On top of a hand coffee grinder, an open bowl of beans sits over the burrs. This part carries the bowl and hides the opening in the wooden lid. Datum: the lid's top face and the shaft's axis.
- Under it is a bearing bridge: a ring 53 mm across and 8.5 mm high, with two opposite lugs that reach 33.5 mm from the axis and are 5.3 mm high. It must not touch them.
- The bowl's neck is 46 mm across outside, in 0.8 mm sheet. It can be flared outward below this part to 50.6 mm across.
- The lid is flat to 53 mm from the axis and can take small wood fixings up to 8 mm deep.
- Bowl and beans weigh under 0.2 kg. Grinding forces don't pass through here.
- The bowl's rim, 90 mm across and 47 mm up, overhangs any fixing.
- Antique copper look, food-safe, 20,000 a year.

With so little load, thin sheet is enough: 0.6 mm DC01 steel, blanked, drawn, trimmed and pierced. It is then copper-plated, darkened and lacquered, which gives the look and keeps beans off bare copper.

The section follows what lies beneath. The top is 9.9 mm up inside, over the 8.5 mm ring with room for the bowl's flared lip. A step at 5.9 mm passes over the lugs with about half a millimetre to spare. The outer edge turns down and stands on the lid, 85 mm across.

A 46.6 mm centre hole takes the bowl's neck, whose flare grips its edge. Three 2.2 mm tapping screws on a 39.2 mm radius hold the flange, far enough out for a driver leaned past the bowl's rim. The flange is 2 mm off the lid there, so the screws must be driven with limited torque. All holes are pierced after drawing, so they stay round.

CAD program (CadQuery, mm):

```python
"""Skirt."""

import cadquery as cq

SKIRT_T = 0.6
SKIRT_H, FLANGE_H = 9.9, 2  # the screw heads bear where the flange turns down to the board
SKIRT = [(0, SKIRT_H, 0), (29.1, SKIRT_H, 2.6), (29.8, 5.9, 1.8), (35.1, 5.9, 2.6), (35.8, FLANGE_H, 1.8), (41.9, FLANGE_H, 1.2), (41.9, 0, 0)]
FEED_R = 23.3
SKIRT_SCREW_R = 39.2
SKIRT_SCREW_HOLE = 2.4
SCREW_START = 90  # the ring of three screws begins at the back


def turned_under(rows, offset=0):
    """The solid of revolution under rows of (x, y, corner radius), the line raised by the offset."""
    points = [cq.Vector(x, y) for x, y, _ in rows]
    normals = []
    for a, b in zip(points, points[1:]):
        d = (b - a).normalized()
        normals.append(cq.Vector(-d.y, d.x))

    start = points[0] + normals[0] * offset
    end = points[-1] + normals[-1] * offset
    profile = cq.Workplane("XZ").moveTo(start.x, start.y)
    for p, row, n1, n2 in zip(points[1:-1], rows[1:-1], normals, normals[1:]):
        # positive radius where the line turns down, negative where it turns up
        r = row[2] if n1.cross(n2).z < 0 else -row[2]
        centre = p - (n1 + n2) * (r / (1 + n1.dot(n2)))
        first, middle, last = [centre + n * (r + offset) for n in (n1, (n1 + n2).normalized(), n2)]
        profile = profile.lineTo(first.x, first.y).threePointArc((middle.x, middle.y), (last.x, last.y))
    return profile.lineTo(end.x, end.y).lineTo(0, 0).close().revolve(360, (0, 0, 0), (0, 1, 0))


def pressing(rows, thickness):
    """A turned sheet whose underside follows the rows."""
    return turned_under(rows, thickness).cut(turned_under(rows))


feed = cq.Workplane("XY").circle(FEED_R).extrude(2 * SKIRT_H, both=True)
screws = (
    cq.Workplane("XY")
    .polarArray(SKIRT_SCREW_R, SCREW_START, 360, 3)
    .circle(SKIRT_SCREW_HOLE / 2)
    .extrude(2 * SKIRT_H, both=True)
)

result = pressing(SKIRT, SKIRT_T).cut(feed).cut(screws)
```
